- Datum: the top face, where a bolted housing seats; depths go down.
- Job: the upper end of a carbon tube in a telescopic robot shaft. It holds the housing of a ball spline nut, which must come out for service.
- Housing: spigot 26.96, reaching 51 deep; flange 50 across with six M4 on a 39 circle.
- Tube: 24 outside, 21 inside, its end at 68.
- A split guide ring, 20.8 across, enters from above and then runs in the tube.
- A urethane buffer, 18 across, travels below the housing.
- The shaft works like a pump, so air needs a way out.
- Loads: 47 N m peak and 5 kN along the axis.
- 200 a year, dry hall.

Two bores must line up: one for the tube, one for the housing. I turn the sleeve from 7075 and bond it to the tube on a mandrel that fits both.

The tube's seat is 24.1 wide and 25 deep. Over π × 24 × 25 mm² the glue sees 2.7 MPa from 5 kN. Above it a lip of 21.2, with a cone, leads the guide ring into the tube without catching its edge.

The upper bore is 27, so the spigot has 0.04 of play. With 30 outside, the wall there is 1.5. The weakest section runs through the air vent: 5,000 N / 130 mm² = 38 MPa. Away from the vent, 47 N m adds 26 MPa of shear.

The flange is 50 across and 7 thick, which gives the M4 screws their thread. A 3 mm vent at 58 deep opens between housing and tube, where neither covers it.

The model, in build123d:

```python
"""Tube sleeve. Bonded to the carbon tube on a mandrel, which sets both bores in line. Its lip leads the guide ring in; the telescope breathes through its vent.
z runs up from the lower end, so the top face, from which depths count, is at z = 93."""

import math
from build123d import *

def polar(radius, angle):
    return radius * math.cos(math.radians(angle)), radius * math.sin(math.radians(angle))


def ring(diameter, count, start=0):
    """Places on a bolt circle."""
    return [polar(diameter / 2, start + 360 * k / count) for k in range(count)]


LEAD_IN = 0.5
BOND_GAP = 0.1
TUBE_D = 24
TUBE_SEAT = 25
SLEEVE_D = 30
SLEEVE_L, SLEEVE_FLANGE_T, SLEEVE_LIP, SLEEVE_LIP_D, SLEEVE_VENT, SLEEVE_VENT_AT = 93, 7, 2, 21.2, 3, 35
HOUSING_D = 27
HOUSING_FLANGE_D, HOUSING_SCREWS = 50, ring(39, 6)  # six M4 hold 75 N m by friction
UP = (Align.CENTER, Align.CENTER, Align.MIN)
CUT = Mode.SUBTRACT


def outline(points, plane=Plane.XY):
    """A sketch of one closed polygon."""
    with BuildSketch(plane) as sketch:
        with BuildLine():
            Polyline(*points, close=True)
        make_face()
    return sketch.sketch


def spin(points, mode=Mode.ADD):
    """Revolves a half section, given as (diameter, z), about z."""
    revolve(outline([(d / 2, z) for d, z in points], Plane.XZ), Axis.Z, mode=mode)


def barrel(diameter, start, end, places=((0, 0),), mode=Mode.ADD):
    """Cylinders along z."""
    with Locations(*[(x, y, min(start, end)) for x, y in places]):
        Cylinder(diameter / 2, abs(end - start), align=UP, mode=mode)


def bore(diameter, start, end, places=((0, 0),)):
    barrel(diameter, start, end, places, CUT)


SLEEVE_SEAT_D, SLEEVE_CHAMBER = TUBE_D + BOND_GAP, TUBE_SEAT + SLEEVE_LIP
SLEEVE_PROFILE = [(SLEEVE_D - 2, 0), (SLEEVE_D, 1), (SLEEVE_D, SLEEVE_L - SLEEVE_FLANGE_T), (HOUSING_FLANGE_D, SLEEVE_L - SLEEVE_FLANGE_T), (HOUSING_FLANGE_D, SLEEVE_L)]
SLEEVE_BORE = [(HOUSING_D + 2 * LEAD_IN, SLEEVE_L), (HOUSING_D, SLEEVE_L - LEAD_IN), (HOUSING_D, SLEEVE_CHAMBER),
               (SLEEVE_LIP_D + 2, SLEEVE_CHAMBER), (SLEEVE_LIP_D, SLEEVE_CHAMBER - 1), (SLEEVE_LIP_D, TUBE_SEAT)]

with BuildPart() as sleeve:
    spin([*SLEEVE_PROFILE, *SLEEVE_BORE, (SLEEVE_SEAT_D, TUBE_SEAT), (SLEEVE_SEAT_D, 0)])
    bore(4, SLEEVE_L, SLEEVE_L - SLEEVE_FLANGE_T, HOUSING_SCREWS)
    with Locations((0, 0, SLEEVE_VENT_AT)):
        Cylinder(SLEEVE_VENT / 2, SLEEVE_D, rotation=(-90, 0, 0), align=UP, mode=CUT)

result = sleeve.part
```
